An energy chain feeds a carriage on a 9 m track bed. Three equal channels lie along the bed under the chain; in one of them its lower run rolls out and back.
- Datum: the bed's centre plane (y = 0) and the top of its cross ties (z = 0).
- The chain is 220 mm wide, from y 46 to 266, and 50 mm high. Its underside runs at z 6.5.
- The bed's beam begins at y 300.
- The ties are 140 mm wide and up to 1,200 mm apart. One end may stand 0.9 m beyond its last tie.
- Two channels lie end to end in a bed module 5,400 mm long; the third lies in a shorter module.
- Chain and cables weigh 85 N a metre. The upper run spans up to 4.3 m, from the carriage to the chain's bend, whose radius is 175 mm; the bend rolls along the channel.
- Fitters reach in, and cables may rub on the rims.
- 120 a year, in a dusty hall.

Two channels must share 5,400 mm, so each is 2,688 mm long. I fold it from 2 mm S235 sheet: a laser-cut blank and a few bends need no tooling of their own at 120 a year. The floor stays 4.5 mm below the chain.

The channel is 243 mm wide outside and 50 mm high, which guides the chain without covering it. A bare sheet edge would cut hands and cables, so both rims are hemmed inward with a 1.6 mm inside radius and a 10 mm return. Between the hems 228.6 mm remain, which leaves the chain 3.8 mm on one side and 4.8 mm on the other.

The walls also carry the free end. Chain and sheet weigh about 140 N a metre, so 0.9 m of overhang gives 140 × 0.9² / 2 = 57 Nm. The bend rolls over that end too, and brings its own 0.55 m of chain and half the upper run: 85 × (0.55 + 4.3 / 2) = 230 N, or up to 207 Nm more. On a section modulus of about 4,900 mm³ the 264 Nm make 54 MPa, and S235 yields at 235 MPa.

CAD program (CadQuery, mm):

```python
"""Trough."""

import cadquery as cq

TROUGH_Y = (35, 278)
TROUGH_H = 50
TROUGH_T = 2
TROUGH_L = 2688
HEM_R, HEM_L = 1.6, 10  # the trough's walls are hemmed inward, 4 mm clear of the chain


def bend_radius(t):
    return 1.5 * t


HEM_Z = TROUGH_H - HEM_R - TROUGH_T

r = HEM_R + TROUGH_T
wall = TROUGH_Y[0]
middle = sum(TROUGH_Y) / 2
inner = bend_radius(TROUGH_T)
outer = inner + TROUGH_T

# half of the section, from the middle of the floor to the hem and back
half = (
    cq.Workplane("YZ")
    .moveTo(middle, 0)
    .lineTo(wall + outer, 0)
    .tangentArcPoint((wall, outer), relative=False)
    .lineTo(wall, HEM_Z)
    .threePointArc((wall + r, TROUGH_H), (wall + 2 * r, HEM_Z))
    .lineTo(wall + 2 * r, HEM_Z - HEM_L)
    .lineTo(wall + 2 * r - TROUGH_T, HEM_Z - HEM_L)
    .lineTo(wall + 2 * r - TROUGH_T, HEM_Z)
    .threePointArc((wall + r, HEM_Z + HEM_R), (wall + TROUGH_T, HEM_Z))
    .lineTo(wall + TROUGH_T, outer)
    .tangentArcPoint((wall + outer, TROUGH_T), relative=False)
    .lineTo(middle, TROUGH_T)
    .close()
    .extrude(TROUGH_L)
)

result = half.mirror("XZ", (0, middle, 0), union=True)
```
